- Joins a tower post to a robot's deck, one bracket to each post; 200 a year.
- Datum: the robot's centre on the deck's top; x out to the post, y fore and aft.
- Post: inner face at x 80, 60 deep, with M6 threads at y ±15, 40 and 125 up.
- Deck: M8 nuts below at x 48, y ±66. A 6 mm dowel stands at x 48, y 0 and must set the tower's heading. The spacing of the two posts varies a little.
- A cable opening's trim reaches x 29.
- A sloping cover stands ahead: its inside is at y 85 where x is 58, and at y 65 where x is 80.
- Load: 50 N fore or aft, 1440 above the deck, for each bracket.
- The joint must not work loose over years of bumps.

The push makes 72 N m at the deck. Tipping on the foot's edge at y 78, the far M8 bolt has a lever of 144 mm and pulls with 500 N. The four M6 screws see about 400 N each across their axes. An angle folded from 4.76 mm S235 carries this and needs no weld.

The foot spreads to y ±78 for the bolts, but only up to x 58. From there it narrows to ±55, inside the sloping cover. Its toe ends at x 30, 1 mm off the cable trim. The standing leg is 145 high and tapers to the post's 60 mm at the top.

The dowel's slot is 6.4 wide and 8.5 long. It holds the heading and gives way across the robot, where the posts' spacing varies. The bracket is zinc plated, not painted: a coat of paint under the bolts would settle and let them loosen.

The part in build123d (millimetres):

```python
"""Neck bracket. The gusset that bolts one upright down through the deck."""

from build123d import *

HEAVY = 4.76
HEAVY_R = 6
CLEAR = {3: 3.4, 4: 4.5, 5: 5.5, 6: 6.6, 8: 9, 10: 10.5}
DECK_OPENING = (52, 90)
UPRIGHT_X = 95
UPRIGHT_W = 30
UPRIGHT_D = 60
UPRIGHT_SCREW_Y = 15
UPRIGHT_IN = UPRIGHT_X - UPRIGHT_W / 2
FOOT_BOLT = (48, 66)
DOWEL_SLOT = (8.5, 6.4)
BRACKET_H, BRACKET_HALF, BRACKET_SCREW_ZS = 145, 55, (40, 125)
SIDES = (1, -1)
UP = (0, 0, 1)


def at(point, up=UP, along=None):
    """A place whose z points along up."""
    return Location(Plane(point, x_dir=along, z_dir=up))


def bent(points, t, r):
    """Section of bent sheet. The points run along one face and the metal lies to their left; r is the inside radius."""
    points = [Vector(p) for p in points]
    ways = [(b - a).normalized() for a, b in zip(points, points[1:])]
    lefts = [Vector(-way.Y, way.X) for way in ways]
    mitres = [lefts[0], *[(a + b) / (1 + a.dot(b)) for a, b in zip(lefts, lefts[1:])], lefts[-1]]
    far = [p + mitre * t for p, mitre in zip(points, mitres)]
    outside = [a.cross(b).Z > 0 for a, b in zip(ways, ways[1:])]
    with BuildSketch() as section:
        with BuildLine():
            FilletPolyline(points, radius=[r + t if o else r for o in outside])
            FilletPolyline(far, radius=[r if o else r + t for o in outside])
            Line(points[0], far[0])
            Line(points[-1], far[-1])
        make_face()
    return section.sketch


def add_holes(d, points, along, reach=6):
    """Adds holes through the one wall that each point lies on."""
    with Locations(*[at(p, along) for p in points]):
        Cylinder(d / 2, 2 * reach, mode=Mode.SUBTRACT)


toe, wing = DECK_OPENING[0] / 2 + 4, FOOT_BOLT[1] + 12
with BuildPart() as bracket:
    extrude(Plane.XZ * bent([(toe, 0), (UPRIGHT_IN, 0), (UPRIGHT_IN, BRACKET_H)], HEAVY, HEAVY_R), wing, both=True)
    with BuildSketch(Plane.XY.offset(HEAVY)):
        edge = [(FOOT_BOLT[0] + 10, wing), (FOOT_BOLT[0] + 18, BRACKET_HALF), (UPRIGHT_IN, BRACKET_HALF), (UPRIGHT_IN, wing)]
        Polygon(*edge, align=None)
        mirror(about=Plane.XZ)
    extrude(amount=BRACKET_H, both=True, mode=Mode.SUBTRACT)
    with BuildSketch(Plane.YZ.offset(UPRIGHT_IN)):
        Polygon((BRACKET_HALF, 30), (BRACKET_HALF, BRACKET_H), (UPRIGHT_D / 2, BRACKET_H), align=None)
        mirror(about=Plane.YZ)
        with Locations(*[(k * UPRIGHT_SCREW_Y, z) for k in SIDES for z in BRACKET_SCREW_ZS]):
            Circle(CLEAR[6] / 2)
    extrude(amount=-HEAVY, mode=Mode.SUBTRACT)
    add_holes(CLEAR[8], [(FOOT_BOLT[0], k * FOOT_BOLT[1], 0) for k in SIDES], (0, 0, 1))
    with BuildSketch():  # the dowels set the tower's heading, and leave the frame's width free
        with Locations((FOOT_BOLT[0], 0)):
            SlotOverall(*DOWEL_SLOT)
    extrude(amount=HEAVY, mode=Mode.SUBTRACT)

result = bracket.part
```
